The outer half of a toy robot's left forearm and fist is wanted, 100,000 times a year. With the elbow axis as origin, x outward from the seam, the hand toward -y and z up, it meets the inner half at x = 0; two 2.6 x 8 mm tapping screws come from that side at y 0 and y -34. Round each screw the inner half has a recess 5.3 mm wide and 0.8 mm deep, in which this half's boss is to centre it. The upper arm's tongue, 15.6 mm round and 6.3 mm thick on this side, turns 90 degrees in the elbow, from upward to rearward, on a 13 mm wide neck. It has a 5.7 mm hole and a seat 8.5 mm wide for an O-ring of 5 x 2 mm, whose friction must hold the pose with a 15 g shield. The shield's shank, 4.5 mm thick in x and 8 mm in y, stands in the fist at y -55 and reaches z -11.2; a foam pad of 8 x 5 x 3 mm, squeezed by 1 mm, grips it. An armour plate has an 8 mm post at y -24, ending at x 9.8.

Half a hollow limb with bosses inside is a plain two-plate moulding. I choose ABS, as the fist and elbow take the falls and the armour's post is cemented in.

- The screw boss at the elbow is also the pivot. It is 5.3 mm thick, fits the tongue's hole, and squeezes the O-ring's 2 mm cord by a fifth, to 1.6 mm.
- Both screw bosses stand 0.8 mm past the seam. There they are 5.2 mm thick, so they centre the inner half's recesses with 0.05 mm all round.
- A pocket 6.4 mm deep takes the tongue with 0.1 mm to spare. An L-shaped opening frees its neck, and the edges stop the elbow at both ends of its 90 degrees.
- In the fist, two floors 1.3 mm thick have a slot with 0.1 mm round the shank. They hold it upright.
- Two ribs end at x 4.25. The shank's face is at x 2.25, so the 3 mm pad is squeezed to 2 mm.
- An 8.2 mm hole at y -24 takes the post.

The walls are about 1.6 mm, but up to 2.6 mm in the cuffs, 3.0 mm round the elbow and 3.4 mm in the top finger, which sets the cooling time. Grooved fingers and cuffs are turned shapes that release from the seam.

The model, in CadQuery:

```python
"""Left forearm outer."""

import math
import cadquery as cq

WALL = 1.6  # of all shells
DRAFT, RIB_DRAFT = 1.0, 0.6
X, Y, Z = cq.Vector(1, 0, 0), cq.Vector(0, 1, 0), cq.Vector(0, 0, 1)
FOREARM = 55
BIG_SCREW = (2.6, 8, 4.9, 2.2)
SPIGOT = 0.8  # a boss enters the other half by SPIGOT
RUN = 0.2
PAD, PAD_SQUEEZE = (5, 8, 3), 1
TONGUE_R, TONGUE_X, TONGUE_NECK = 7.8, 6.3, 6.5
VAMBRACE_POST_D = 8
ELBOW = [(8.8, -13), (10.1, -11.6), (10.4, 0), (10.1, 11.6), (8.8, 13)]
FOREARM_SKIN = [(8, 3), (9.4, 10), (9.8, 15), (11.2, 16.5), (10.9, 17.6), (11.9, 18.8), (11.5, 19.9), (12.3, 21.1), (11.9, 22.2),
                (12.5, 23.4), [(12.3, 31), (10.8, 39)], (9, 41), (8.6, 48)]
FOREARM_ROOM = [(6.4, 2), (7.8, 10), (8.2, 15.6), (10.6, 23.4), [(10.7, 31), (9.3, 38.3)], (7.4, 40.3), (7, 50)]
GRIP = cq.Vector(0, -FOREARM, -3.2)
FIST_R, FINGER = 11.6, 5.9
TANG = (4.5, 8, 8)  # of sword and shield: thick, wide, below the fist's middle
FIST_PAD_X = TANG[0] / 2 + PAD[2] - PAD_SQUEEZE
FOREARM_SCREWS = [(0, 0, 0), (0, -34, 0)]
PILOT_DEPTHS = [ELBOW[-1][1] - WALL, 10.308]  # from the seam to the inside of the shell
SPIKE_Y = -24


def turned(profile, at=(0, 0, 0), way=Z):
    """A profile of (radius, height) revolved about way; [middle, end] in it is an arc."""
    # the seam of the surface lies 37 degrees off the main planes
    across = cq.Vector(way.z, 0, way.x + way.y)
    angle = math.radians(37)
    radial = across * math.cos(angle) + way.cross(across) * math.sin(angle)
    section = cq.Workplane(cq.Plane(cq.Vector(at), radial, radial.cross(way))).moveTo(0, profile[0][1])
    for k, step in enumerate(profile):
        if isinstance(step, list):
            section = section.threePointArc(*step)
        elif k or step[0]:
            section = section.lineTo(*step)
    last = profile[-1][-1] if isinstance(profile[-1], list) else profile[-1]
    if last[0]:
        section = section.lineTo(0, last[1])
    return section.close().revolve(360, (0, 0, 0), (0, 1, 0))


def peg(at, way, d, length, draft=0):
    """A pin or a hole that starts with diameter d; it narrows by the draft, or widens if that is negative."""
    return turned([(d / 2, 0), (d / 2 - length * math.tan(math.radians(draft)), length)], at, way)


def rib(y0, y1, z0, z1, start, end):
    """A rectangle extruded along x from start to end, widening by the draft of ribs."""
    more = 2 * (end - start) * math.tan(math.radians(RIB_DRAFT))
    foot = cq.Plane(cq.Vector(end, (y0 + y1) / 2, (z0 + z1) / 2), Y, X * -1)
    return cq.Workplane(foot).rect(y1 - y0 + more, z1 - z0 + more).extrude(end - start, taper=RIB_DRAFT)


def palm(wall=0):
    return turned([(0, wall - 11.8), (7 - wall / 2, wall - 11.2), [(10.4 - wall, -6.4), (11.4 - wall, 0)],
                   [(10.4 - wall, 6.4), (7 - wall / 2, 11.6 - wall)], (0, 12.2 - wall)], GRIP + Y * 5)


def fist():
    fingers = [(1, -2 * FINGER - 0.9), (FIST_R - 4, -2 * FINGER - 0.6), (FIST_R - 2, -2 * FINGER)]
    for k in range(4):
        radius = FIST_R - 0.7 * (k == 0)
        fingers.append([(radius, (k - 1.5) * FINGER), (FIST_R - 1.5 - 0.6 * (k == 3), (k - 1) * FINGER)])
    return turned(fingers + [(FIST_R - 4, 2 * FINGER + 0.4), (1, 2 * FINGER + 0.7)], GRIP).union(palm())


thick, wide, _ = TANG

# the outside, cut off at the seam
half = turned(ELBOW, way=X).union(turned(FOREARM_SKIN, way=Y * -1)).union(fist())
half = half.cut(cq.Workplane("YZ").rect(300, 300).extrude(-50))

# the groove between fingers and palm
lean = 4.5 * math.tan(math.radians(RIB_DRAFT))
groove = rib(GRIP.y - 5.3 + lean, GRIP.y - 4.7 - lean, -15 + lean, 7 - lean, 5, 14)
half = half.cut(groove.cut(turned([(FIST_R - 1, -20), (FIST_R - 1, 20)], GRIP)))

# the room inside, less the ribs of the socket and the bosses of the screws
elbow_room = peg((-1, 0, 0), X, 14.8, ELBOW[-1][1] - WALL + 1, DRAFT)
fist_room = turned([(1, 0.7 - 2 * FINGER), (FIST_R - 4.6, 1 - 2 * FINGER), (FIST_R - 3.2, -8.4), (FIST_R - 2.9, 0),
                    (FIST_R - 3.2, 8.4), (FIST_R - 4.6, 2 * FINGER - 1.2), (1, 2 * FINGER - 0.9)], GRIP).union(palm(WALL))
room = elbow_room.union(turned(FOREARM_ROOM, way=Y * -1)).union(fist_room)
for z in (GRIP.z - 6, GRIP.z + 3):
    room = room.cut(rib(GRIP.y - wide / 2 - 1.3, GRIP.y + wide / 2 + 1.3, z, z + 1.3, 0, 14))
for y in (2, -2):
    room = room.cut(rib(GRIP.y + y - 1, GRIP.y + y + 1, GRIP.z - 5, GRIP.z + 3.5, FIST_PAD_X, 14))
d = BIG_SCREW[0]
for at in FOREARM_SCREWS:
    room = room.cut(peg(at, X, 2 * d + 0.1, 60, -RIB_DRAFT))
half = half.cut(room)

# spigots and cored pilot holes
for at, depth in zip(FOREARM_SCREWS, PILOT_DEPTHS):
    half = half.union(turned([(d - 0.3, -SPIGOT), (d, -SPIGOT + 0.3), (d, 1)], at, X))
    half = half.cut(turned([(d / 2 + 0.1, -SPIGOT - 0.1), (0.41 * d, -SPIGOT + 0.3), (0.41 * d - depth / 100, depth)], at, X))

# room for the upper arm's tongue, whose neck stops the elbow at both ends, and the weapon's slot
tongue_depth = TONGUE_X + RUN / 2
for y0, z0 in ((-TONGUE_NECK, 4.6), (4.6, -TONGUE_NECK)):
    sweep = (cq.Workplane("YZ", origin=(0, (y0 + 16) / 2, (z0 + 16) / 2))
             .rect(16 - y0, 16 - z0).extrude(tongue_depth, taper=RIB_DRAFT))
    half = half.cut(sweep)
ring = peg((0, 0, 0), X, 2 * TONGUE_R + 0.6, tongue_depth, RIB_DRAFT).cut(peg((-1, 0, 0), X, 8.4, 14, -RIB_DRAFT))
slot = cq.Workplane("XY", origin=(GRIP.x, GRIP.y, GRIP.z - 9)).rect(thick + RUN, wide + RUN).extrude(25)
half = half.cut(ring).cut(slot)
half = half.cut(peg((8, SPIKE_Y, 0), X, VAMBRACE_POST_D + 0.2, 8))

result = half
```
